Design the cover that closes a micro servo's gear train and carries it on a boat's tray by two M2 screws 28.4 mm apart, in spray, 40,000 a year. From the seam with the 23.2 × 11.8 mm case below, and from the middle of its length, it holds a 5 × 8 × 2 mm ball bearing at x = -5.5 (7.7 to 9.7 up, 75 N sideways) and the end of a 1.2 mm pin at x = 0.5 (up to 9.1, about 36 N). It must clear 9.9 mm wheels on both axes, up to 6.1 and 2.85, a 3.24 mm pinion on the pin up to 6.25, a 2.94 mm motor pinion at x = 6.2 up to 1.3, and a horn hub from 11.3 up; it also stops a 1.4 mm square pin head, which circles the bearing axis at 3.8 to 4.75 mm radius and 6.1 to 7.5 up, at ±95° from -x with 50 N. Four 1.2 mm thread-forming screws rise 3.5 mm above the seam at (±10.1, ±4.4). Two lips on the case locate the cover from inside: a half ring of 5.18 mm outer radius round the bearing axis, on its -x side and 0.5 high, and a straight lip 6.16 mm long and 0.8 high, with its outer face at x = 10.78.

Bearing, pin end and stops have to keep their places to each other, so one moulding in PA6-GF30 carries all three.

An 11.6 mm turret holds the bearing in a 7.94 mm seat, pressed in from below, with 0.8 mm of roof over its outer ring. A lobe beside it supports the pin's upper end in a boss; standing free, the pin would bend under the gear load. Round rooms of 5.2 mm radius leave about 0.2 mm round the wheels and 0.7 mm of wall beside them.

The stop track lies under the bearing. Its ends start at 4.05 mm radius, so the bearing can pass, and they are angled to meet the square head flat: 50 N on 0.7 × 1.2 mm is 60 MPa.

The tabs are 2.2 mm thick, with 2.2 mm holes slotted to the ends and a small blend at their roots. The screws form their thread in 1 mm pilot holes, 4.4 mm deep.

CAD program (build123d, mm):

```python
"""Top cover."""

import math
from build123d import *

CASE_L = 23.4
CASE_W = 12
WALL, CORNER_R, EDGE_R, INNER_R, DRAFT = 0.8, 0.8, 0.15, 0.25, 0.5
SLOPE = math.tan(math.radians(DRAFT))
BOTTOM_H = 3.8
SEAM_Z = 15.1
MIDDLE_H = SEAM_Z - BOTTOM_H
TOP_L, TOP_W = CASE_L - 2 * MIDDLE_H * SLOPE, CASE_W - 2 * MIDDLE_H * SLOPE
SCREW_X, SCREW_Y = 10.1, 4.4
SCREW_SPOTS = [(sx * SCREW_X, sy * SCREW_Y) for sx in (-1, 1) for sy in (-1, 1)]
SCREW_HOLE_D, PILOT_D, PILOT_DEPTH = 1.4, 1, 4.4
LEAD_IN = 0.3
WELL_DEPTH = 0.3
WELL_Z = SEAM_Z - WELL_DEPTH
MODULE = 0.3
PINION, WHEEL = (MODULE, 8, 0.53, 3.24), (MODULE, 32, -0.53, 9.9)  # second, third and last stage
FIRST_B = 0.6
SECOND_B = 0.6
THIRD_B = 1.25
OUTPUT_B = 3
SLIP_PLAY = 0.02
RUN_PLAY = 0.05
BREAK = 0.1
DECK_GAP = 0.2
WHEEL_GAP = 0.25
OUTPUT_X = -5.5
PIN_X = OUTPUT_X + MODULE * (PINION[1] + WHEEL[1]) / 2
FIRST_Z = WELL_Z + DECK_GAP
SECOND_Z = FIRST_Z + FIRST_B + WHEEL_GAP
THIRD_Z = SECOND_Z + SECOND_B + WHEEL_GAP
OUTPUT_Z = THIRD_Z + THIRD_B + WHEEL_GAP
LEDGE_Z = OUTPUT_Z + OUTPUT_B + DECK_GAP
PIN_D = 1.2
PIN_BOSS_D = 2.8
BEARING_D = 8
BEARING_B = 2
BEARING_Z = 22.8
SEAT_PRESS = 0.06
STOP_HEAD = 1.4
STOP_ANGLE = 95
TAB_SPAN, TAB_T, TAB_R, TAB_HOLE_D, TAB_HOLE_PITCH, TAB_SLOT = 33, 2.2, 1, 2.2, 28.4, 1.2
DECK_H, TURRET_H, TURRET_D, LOBE_D, BEVEL = 6.3, 10.5, 11.6, 6.1, 0.5
PANEL_END, PANEL_W, PANEL_R, PANEL_DEPTH = 10.6, 10.7, 0.4, 0.1
BLEND_R, SLOT_MOUTH_R = 0.15, 0.2
MARK_X, MARK_D, MARK_DEPTH, PIP_D, SPOT_D, SPOT_H = 7.3, 2.2, 0.15, 0.7, 2.4, 0.15
SHAFT_HOLE_D = 5.2
ROOM_W, ROOM_H, POST_R = 10.2, DECK_H - PANEL_DEPTH - WALL, 1.3
ROOM_END = TOP_L / 2 - WALL
WHEEL_ROOM_R = 5.2  # leaves 0.2 round the wheels, and 0.7 of wall beside them
RING_RELIEF_D, RING_RELIEF = 6.6, 0.1
UP = (Align.CENTER, Align.CENTER, Align.MIN)


def polar(radius, angle):
    return radius * math.cos(angle), radius * math.sin(angle)


def shell_block(length, width, corner, height):
    """A drafted block with its top edges rounded."""
    with BuildPart() as block:
        with BuildSketch():
            RectangleRounded(length, width, corner)
        extrude(amount=height, taper=DRAFT)
        fillet(block.edges().group_by(Axis.Z)[-1], EDGE_R)
    return block.part


def gear_room():
    """The plan of the top cover's room, with two screw posts at the motor end."""
    post_x, post_y = SCREW_X - POST_R, SCREW_Y - POST_R
    side = [(OUTPUT_X, ROOM_W / 2), (post_x, ROOM_W / 2), (post_x, post_y), (ROOM_END, post_y)]
    with BuildSketch() as plan:
        with BuildLine():
            Polyline([(x, -y) for x, y in side] + side[::-1], close=True)
        make_face()
        fillet([v for v in plan.vertices() if abs(v.X - post_x) < 0.01 and abs(v.Y) < SCREW_Y], POST_R)
    return plan.sketch


def hollow(plan, depth):
    """The drafted room inside a shell, with its inside corners rounded."""
    with BuildPart() as room:
        extrude(plan, amount=depth, taper=DRAFT)
        fillet(room.edges().group_by(Axis.Z)[-1 if depth > 0 else 0], INNER_R)
    return room.part


def tower(d, height):
    """A drafted round tower with its top edge rounded."""
    with BuildPart() as block:
        Cone(d / 2, d / 2 - height * SLOPE, height, align=UP)
        fillet(block.edges().sort_by(Axis.Z)[-1], EDGE_R)
    return block.part


def wheel_room(height):
    """A drafted round room for the wheels on one axis."""
    with BuildPart() as room:
        Cone(WHEEL_ROOM_R, WHEEL_ROOM_R - height * SLOPE, height, align=UP)
        fillet(room.edges().sort_by(Axis.Z)[-1], EDGE_R)
    return room.part


def blend_profile(wall):
    """The section of a blend at the foot of a wall that stands at that x; the rest of it lies in the wall and the floor."""
    with BuildSketch() as section:
        with Locations((wall, 0)):
            Rectangle(2 * BLEND_R, 2 * BLEND_R)
        with Locations((wall + BLEND_R - SLIP_PLAY, BLEND_R - SLIP_PLAY)):
            Circle(BLEND_R, mode=Mode.SUBTRACT)
            Rectangle(2 * BLEND_R, BLEND_R, align=(Align.CENTER, Align.MIN), mode=Mode.SUBTRACT)
            Rectangle(BLEND_R, 2 * BLEND_R, align=(Align.MIN, Align.CENTER), mode=Mode.SUBTRACT)
    return section.sketch


def tower_blend(d):
    """The blend round a tower's foot, which runs out at the rounded edges of the deck."""
    with BuildPart() as blend:
        with BuildSketch(Plane.XZ):
            add(blend_profile(d / 2))
        revolve(axis=Axis.Z)
        Box(TOP_L, TOP_W - 2 * (DECK_H * SLOPE + EDGE_R), DECK_H, mode=Mode.INTERSECT)
    return blend.part


stop_level = LEDGE_Z - SEAM_Z
seat_level = BEARING_Z - SEAM_Z
roof_level = TURRET_H - WALL
tower_foot = DECK_H - 2 * EDGE_R
with BuildPart() as cover:
    add(shell_block(TOP_L, TOP_W, CORNER_R, DECK_H))
    # Bevel on the far edge of the deck
    with BuildSketch(Plane.XZ):
        with Locations((TOP_L / 2 - DECK_H * SLOPE, DECK_H)):
            Rectangle(BEVEL * math.sqrt(2), BEVEL * math.sqrt(2), rotation=45)
    extrude(amount=CASE_W, both=True, mode=Mode.SUBTRACT)
    # Mounting tabs with keyholes for M2 screws, and a blend at their roots
    add(shell_block(TAB_SPAN, TOP_W, TAB_R, TAB_T))
    with BuildSketch() as keyholes:
        with PolarLocations(TAB_HOLE_PITCH / 2, 2):
            Circle(TAB_HOLE_D / 2)
            Rectangle(TAB_SPAN - TAB_HOLE_PITCH, TAB_SLOT, align=(Align.MIN, Align.CENTER))
        with PolarLocations(TAB_SPAN / 2, 2):
            Rectangle(TAB_SLOT, TOP_W / 2, align=(Align.MIN, Align.CENTER))
        fillet([v for v in keyholes.vertices() if abs(abs(v.X) - TAB_SPAN / 2) < 0.01 and abs(v.Y) < TAB_SLOT], SLOT_MOUTH_R)
    extrude(amount=TAB_T, mode=Mode.SUBTRACT)
    with BuildSketch(*[Plane((0, 0, TAB_T), x_dir=(way, 0, 0), z_dir=(0, -way, 0)) for way in (-1, 1)]):
        add(blend_profile(TOP_L / 2 - TAB_T * SLOPE))
    extrude(amount=TOP_W / 2 - CORNER_R, both=True)
    # Blend round the turret, sunk panel and round mark
    with Locations((OUTPUT_X, 0, DECK_H)):
        add(tower_blend(TURRET_D))
    with BuildSketch(Plane.XY.offset(DECK_H - PANEL_DEPTH)):
        with Locations((OUTPUT_X, 0)):
            RectangleRounded(PANEL_END - OUTPUT_X, PANEL_W, PANEL_R, align=(Align.MIN, Align.CENTER))
    extrude(amount=WALL, mode=Mode.SUBTRACT)
    with BuildSketch(Plane.XY.offset(DECK_H - PANEL_DEPTH)):
        with Locations((MARK_X, 0)):
            Circle(MARK_D / 2)
            Circle(PIP_D / 2, mode=Mode.SUBTRACT)
    extrude(amount=-MARK_DEPTH, mode=Mode.SUBTRACT)
    # Turret, lobe and the spot over the middle pin
    for x, d in ((OUTPUT_X, TURRET_D), (PIN_X, LOBE_D)):
        with Locations((x, 0, tower_foot)):
            add(tower(d, TURRET_H - tower_foot))
        with Locations((x, 0, DECK_H - PANEL_DEPTH)):
            add(tower_blend(d))
    with Locations((PIN_X, 0, TURRET_H)):
        Cylinder(SPOT_D / 2, SPOT_H, align=UP)
    # Gear room
    add(hollow(gear_room(), ROOM_H), mode=Mode.SUBTRACT)
    # Room round the wheels on both axes, and round the third pinion
    turret_r = TURRET_D / 2 - WALL
    lobe_r = LOBE_D / 2 - WALL
    with Locations((OUTPUT_X, 0)):
        add(wheel_room(stop_level), mode=Mode.SUBTRACT)
    with Locations((PIN_X, 0)):
        add(wheel_room(OUTPUT_Z + DECK_GAP - SEAM_Z), mode=Mode.SUBTRACT)
        Cylinder(lobe_r, stop_level, align=UP, mode=Mode.SUBTRACT)
    # Track of the stop pin; its ends lie flat against the pin's head
    apex = STOP_HEAD / 2 / math.sin(math.radians(STOP_ANGLE))
    end_x, end_y = polar(TURRET_D / 2, math.radians(180 - STOP_ANGLE))
    with BuildSketch(Plane.XY.offset(stop_level)):
        with Locations((OUTPUT_X, 0)):
            Circle(turret_r)
            Polygon((apex, 0), (apex + end_x, -end_y), (TURRET_D, 0), (apex + end_x, end_y), align=None, mode=Mode.SUBTRACT)
            Circle(BEARING_D / 2 + RUN_PLAY)
    extrude(amount=seat_level - stop_level, mode=Mode.SUBTRACT)
    # Seat of the MR85 bearing, relief over its inner ring and shaft hole
    with Locations((OUTPUT_X, 0, seat_level)):
        Cone(BEARING_D / 2 + RUN_PLAY, (BEARING_D - SEAT_PRESS) / 2, LEAD_IN, align=UP, mode=Mode.SUBTRACT)
        Cylinder((BEARING_D - SEAT_PRESS) / 2, BEARING_B, align=UP, mode=Mode.SUBTRACT)
        Cylinder(RING_RELIEF_D / 2, BEARING_B + RING_RELIEF, align=UP, mode=Mode.SUBTRACT)
        Cylinder(SHAFT_HOLE_D / 2, TURRET_H, align=UP, mode=Mode.SUBTRACT)
    # The lobe is cored out round the boss of the middle pin
    with BuildSketch(Plane.XY.offset(stop_level)):
        with Locations((PIN_X, 0)):
            Circle(lobe_r)
            Circle(PIN_BOSS_D / 2, mode=Mode.SUBTRACT)
        with Locations((OUTPUT_X, 0)):
            Circle(TURRET_D / 2 - WALL / 2, mode=Mode.SUBTRACT)
    extrude(amount=roof_level - stop_level, taper=DRAFT, mode=Mode.SUBTRACT)
    with Locations((PIN_X, 0, stop_level)):
        Cylinder((PIN_D + SLIP_PLAY) / 2, roof_level - stop_level, align=UP, mode=Mode.SUBTRACT)
        Cone(PIN_D / 2 + 2 * BREAK, PIN_D / 2, LEAD_IN, align=UP, mode=Mode.SUBTRACT)
    # Pilot holes of the case screws
    with Locations(*SCREW_SPOTS):
        Cylinder(PILOT_D / 2, PILOT_DEPTH, align=UP, mode=Mode.SUBTRACT)
        Cone(SCREW_HOLE_D / 2, PILOT_D / 2, LEAD_IN, align=UP, mode=Mode.SUBTRACT)

result = cover.part
```
